Needed: the lid over the motor's end and the electronics of a micro servo, 10,000 a year. It also traps the cable's rubber grommet. Datum: centre of the joint face, x toward the cable, z up into the housing, mm.

- The housing is 23 × 12 with R1 corners, and has a recess of 22 × 10.5, R0.8, 0.5 deep, to locate in.
- Four M1.4 screws on 20.8 × 9.8; their heads, Ø2 × 0.5, bear at z −3.6 and must not stand out.
- The motor, Ø10 at x −5.8, reaches z −3.1, with 0.7 wires crossing its end.
- A foam pad, Ø5.2 × 2, sits at x 4.6 and must be squeezed by 0.6 against potting at z −2.6.
- The grommet's neck, 4.9 × 2.35 and 0.7 long, sits in the cable end with its flat side at z 0 and must be gripped.

The pad sets the depth: 2.6 + 2 − 0.6 puts the floor at z −4. That also leaves 0.9 under the motor for its 0.7 wires. With a 0.5 floor the cover is 4.5 high.

It is milled from 6061-T6. The rim, lugs, pocket and holes come from one side, then the back and the steps for the screw heads from the other. The walls are 0.7, which matches the grommet's neck. Round the motor the pocket is eased to Ø10.4, and the end wall thins to 0.5 there.

Posts of 1.5 radius carry the screws. Their tops rise 0.4 as corner lugs and enter the housing's recess with 0.04 of play a side. The corners are stepped 0.9 deep, so the 0.5 heads lie below the back.

The notch is 4.7 × 2.15, 0.2 smaller than the neck each way, and so squeezes the rubber.

The model, in CadQuery:

```python
"""Bottom cover."""

import cadquery as cq

LENGTH, WIDTH, CORNER_R = 23, 12, 1
EDGE = 0.1
SMALL_LEAD_IN = 0.15
SCREW_X, SCREW_Y = 20.8, 9.8
SCREW_CLEAR = 1.5
OUTPUT_X = 5.6
BAY_L, BAY_W = 22, 10.5
REBATE_R = 0.8
BOTTOM_H, BOTTOM_WALL = 4.5, 0.7
BOTTOM_DEPTH = 4
POST_R, POST_FILLET = 1.5, 0.8
STEP_R, STEP_DEPTH = 1.15, 0.9
LUG_H, LUG_REACH, LUG_PLAY = 0.4, 1.9, 0.04
MOTOR_RELIEF_D = 10.4
NOTCH_W, NOTCH_DEPTH = 4.7, 2.15
MODULE = 0.3


def pitch_r(teeth):
    return MODULE * teeth / 2


# tooth counts
MOTOR_PINION, WHEEL_1 = 7, 29
PINION_3, OUTPUT_WHEEL = 8, 32
PIN_X = OUTPUT_X - pitch_r(OUTPUT_WHEEL) - pitch_r(PINION_3)
MOTOR_X = PIN_X - pitch_r(WHEEL_1) - pitch_r(MOTOR_PINION)


def level(z):
    return cq.Workplane("XY", origin=(0, 0, z))


def corner_steps():
    """The four case corners, each rounded about its screw."""
    return (
        level(-BOTTOM_H)
        .rarray(SCREW_X + 2 * STEP_R, SCREW_Y + 2 * STEP_R, 2, 2)
        .rect(4 * STEP_R, 4 * STEP_R)
        .extrude(STEP_DEPTH)
        .edges("|Z")
        .fillet(STEP_R)
    )


def bottom_pocket():
    posts = level(-BOTTOM_DEPTH).rarray(SCREW_X, SCREW_Y, 2, 2).circle(POST_R).extrude(BOTTOM_H)
    return (
        level(-BOTTOM_DEPTH)
        .rect(LENGTH - 2 * BOTTOM_WALL, WIDTH - 2 * BOTTOM_WALL)
        .extrude(BOTTOM_H)
        .cut(posts)
        .edges("|Z")
        .fillet(POST_FILLET)
    )


def lugs():
    """Islands at the corners that enter the housing's recess."""
    inner_x, inner_y = SCREW_X / 2 - LUG_REACH, SCREW_Y / 2 - LUG_REACH
    return (
        level(0)
        .rect(BAY_L - 2 * LUG_PLAY, BAY_W - 2 * LUG_PLAY)
        .extrude(LUG_H)
        .edges("|Z")
        .fillet(REBATE_R)
        .faces(">Z")
        .edges()
        .chamfer(SMALL_LEAD_IN)
        .cut(level(0).rect(2 * inner_x, WIDTH).extrude(LUG_H))
        .cut(level(0).rect(LENGTH, 2 * inner_y).extrude(LUG_H))
    )


cover = (
    level(-BOTTOM_H)
    .rect(LENGTH, WIDTH)
    .extrude(BOTTOM_H)
    .edges("|Z")
    .fillet(CORNER_R)
    .faces("|Z")
    .edges()
    .chamfer(EDGE)
)
# corner lugs with a lead-in
cover = cover.union(lugs())
# pocket, eased round the motor
motor_relief = level(-BOTTOM_DEPTH).center(MOTOR_X, 0).circle(MOTOR_RELIEF_D / 2).extrude(BOTTOM_H)
cover = cover.cut(bottom_pocket().union(motor_relief))
# steps that sink the screw heads
cover = cover.cut(corner_steps())
# notch for the grommet
cover = cover.cut(
    level(0).center(LENGTH / 2, 0).rect(4 * BOTTOM_WALL, NOTCH_W).extrude(-NOTCH_DEPTH)
)
screw_holes = (
    level(-BOTTOM_H)
    .rarray(SCREW_X, SCREW_Y, 2, 2)
    .circle(SCREW_CLEAR / 2)
    .extrude(BOTTOM_H + 2 * LUG_H)
)
cover = cover.cut(screw_holes)

result = cover
```
